In a belt-driven slide, a toothed belt must be tied to the carriage that runs above it. The belt has 3 mm pitch, is 15 mm wide with teeth 1.2 mm high and a back 1.2 mm thick, and runs on edge with its middle 11.5 mm above a floor; the carriage's flat underside is 42 mm above that floor and can take screws from above. The two runs of the belt have their tooth roots 14.5 mm apart, and only one is gripped; a steel plate will press on its back. Pull reaches 150 N either way. 800 a year.

The belt must not slip or work loose, so the clamp holds it by its teeth. Nine grooves at 3 mm pitch share 150 N, about 17 N a tooth. The block is 27.6 mm long and ends just short of the next tooth.

It is milled from 6061 flat bar, which gives clean grooves without a casting tool, and is anodised. It hangs 38.5 mm down from the carriage and is 10.25 mm thick behind the belt, leaving 3 mm to the teeth of the other run.

The pull acts 30.5 mm below the carriage. Two M3 screws from above, 10 mm apart, hold against this; the more loaded one takes about 200 N.

A rib above the belt stands 1.05 mm proud, 0.15 less than the belt's back. The plate seats on metal and squeezes the belt by that amount, however hard its two screws are tightened.

The model, in CadQuery:

```python
"""Belt clamp. Hangs from the carriage, with a groove for every tooth that lies on it. The plate seats on the rib and keeps the teeth in."""

import math
import cadquery as cq

PITCH = {3: 0.5, 4: 0.7, 5: 0.8, 6: 1, 10: 1.5}


def both(half, about=0):
    return about - half, about + half


def row(count, pitch):
    return tuple((k - (count - 1) / 2) * pitch for k in range(count))


BELT_PITCH, BELT_W, BELT_BACK, BELT_H = 3, 15, 1.2, 11.5  # HTD 3M; BELT_H: its middle over the floor
PULLEY_R = 7.25
BELT_TOOTH = 1.2
CLAMP_GROOVES, CLAMP_GROOVE_W = row(9, BELT_PITCH), 2
CLAMP_HALF, CLAMP_GRIP = CLAMP_GROOVES[-1] + 1.8, both(BELT_W / 2 + 0.5, BELT_H)  # the clamp ends short of the next tooth
CLAMP_SQUEEZE = 0.15
CLAMP_RIB = (21.5, 29.5)
CLAMP_SEAT = PULLEY_R + BELT_BACK - CLAMP_SQUEEZE
CLAMP_SCREWS, CLAMP_TOP_SCREWS = (both(9.5), sum(CLAMP_RIB) / 2), (both(5), 2)


def block(xs, ys, zs):
    size = [b - a for a, b in (xs, ys, zs)]
    return cq.Workplane("XY", origin=(xs[0], ys[0], zs[0])).box(*size, centered=False)


def blind_tap(size, depth):
    """A tapped hole down from the origin, with its deeper pilot and the drill's point."""
    pilot_r, pilot_depth = (size - PITCH[size]) / 2, depth + 2 * PITCH[size]
    point = pilot_r / math.tan(math.radians(59))
    return (
        cq.Workplane("XZ")
        .polyline([
            (0, 0),
            (size / 2, 0),
            (size / 2, -depth),
            (pilot_r, -depth),
            (pilot_r, -pilot_depth),
            (0, -pilot_depth - point),
        ])
        .close()
        .revolve(360, (0, 0, 0), (0, 1, 0))
    )


top = 42  # the blocks' top face

low, high = CLAMP_GRIP
clamp = block(both(CLAMP_HALF), (-3, PULLEY_R), (low, top))
clamp = clamp.union(block(both(CLAMP_HALF), (PULLEY_R, CLAMP_SEAT), CLAMP_RIB))

grooves = (
    cq.Workplane("XZ", origin=(0, PULLEY_R, 0))
    .pushPoints([(x, BELT_H) for x in CLAMP_GROOVES])
    .slot2D(high - low + CLAMP_GROOVE_W, CLAMP_GROOVE_W, 90)
    .extrude(BELT_TOOTH)
)
clamp = clamp.cut(grooves)

screws = (
    cq.Workplane("XZ", origin=(0, CLAMP_SEAT, 0))
    .pushPoints([(x, CLAMP_SCREWS[1]) for x in CLAMP_SCREWS[0]])
    .circle(3 / 2)
    .extrude(CLAMP_SEAT + 3)
)
clamp = clamp.cut(screws)

for x in CLAMP_TOP_SCREWS[0]:
    clamp = clamp.cut(blind_tap(3, 8).translate((x, CLAMP_TOP_SCREWS[1], top)))

result = clamp
```
